A motor shaft has to turn an encoder's spindle with no play and no twist, and the two must be lockable at any angle to each other. Fitters change the encoder on site, so its spindle must come free while the motor's side stays tight.

Datum: the shoulder where the motor's 8 mm stub begins, z = 0. The stub is 7.98 mm across and ends at z = 8. The spindle, also 7.98 mm, begins at z = 8.5. At z = 18.5 stands the inner ring of the encoder's first bearing, 10.5 mm across, which the part should butt against. Up to z = 6.6 everything turns in a 23 mm hole, and from z = 17.5 in one of 13.5 mm. Tools reach in from the side beyond z = 8.

Torque is only the encoder's drag. Its housing gives way sideways, so the joint may be rigid. 2000 rpm, 3,000 a year.

Any angle and no play rule out keys and flats, so this is a sleeve that clamps by friction. Since the housing yields, it can be one stiff piece.

- The bore is 8 mm, reamed right through, so both shafts share one axis.
- A 1 mm slit runs along one side. A second slit crosses it at z = 8.25, over the gap between the shafts, and goes halfway through. Each half then closes by itself.
- Each half has its own M2.5 screw, at z = 4 and z = 12.5. The second can be reached from the side and frees only the spindle.
- The body is 18 mm across, and the screw heads are sunk to turn inside the 23 mm hole.
- The last 2 mm are a 10.4 mm nose, which touches the bearing's inner ring alone.

Free-cutting steel 11SMnPb30 turns, slits and taps cleanly at these small sizes. Blackening protects it.

CAD program (CadQuery, mm):

```python
"""Coupling."""

import cadquery as cq

LEAD = 0.5  # chamfer of the sleeve's outer edge at the motor's end
STUB_D = 8
STUB_X = 157.5
COUPLING_D, COUPLING_NOSE_D, COUPLING_NOSE, SLIT = 18, 10.4, 2, 1  # a slit sleeve that clamps both shafts, at any angle
CLAMP_XS, CLAMP_OFFSET, CLAMP_SEAT, CLAMP_HEAD_D = (161.5, 170), 6.6, 2.5, 5  # its two M2.5 screws
ENCODER_FACE_X = 188
SMALL_BEARING, BEARING_GAP = (8, 16, 5), 2  # two of 688, preloaded back to back by a wave washer between their outer rings
SMALL_BEARING_X = ENCODER_FACE_X - 2 * SMALL_BEARING[2] - BEARING_GAP

COUPLING_L = SMALL_BEARING_X - STUB_X
CLAMP_ZS = [x - STUB_X for x in CLAMP_XS]
CROSS_SLIT_Z = sum(CLAMP_ZS) / 2

bore, outside, nose, shoulder = STUB_D / 2, COUPLING_D / 2, COUPLING_NOSE_D / 2, COUPLING_L - COUPLING_NOSE
coupling = (
    cq.Workplane("XZ")
    .polyline([(bore, 0.3), (bore + 0.3, 0), (outside - LEAD, 0), (outside, LEAD), (outside, shoulder - 0.3), (outside - 0.3, shoulder), (nose, shoulder), (nose, COUPLING_L),
               (bore + 0.3, COUPLING_L), (bore, COUPLING_L - 0.3)])
    .close()
    .revolve(360, (0, 0, 0), (0, 1, 0))
)
coupling = coupling.cut(cq.Workplane("XY").box(COUPLING_D, SLIT, COUPLING_L, centered=(False, True, False)))
coupling = coupling.cut(  # lets each half close by itself
    cq.Workplane("XY", origin=(0, 0, CROSS_SLIT_Z)).box(COUPLING_D, 2 * COUPLING_D, SLIT, centered=(False, True, True))
)
for d, height in ((2.5, -outside), (2.7, 0), (CLAMP_HEAD_D, CLAMP_SEAT)):  # M2.5 below the slit
    coupling = coupling.cut(
        cq.Workplane("XZ", origin=(0, height, 0))
        .pushPoints([(CLAMP_OFFSET, z) for z in CLAMP_ZS])
        .circle(d / 2)
        .extrude(-COUPLING_D)
    )

result = coupling
```
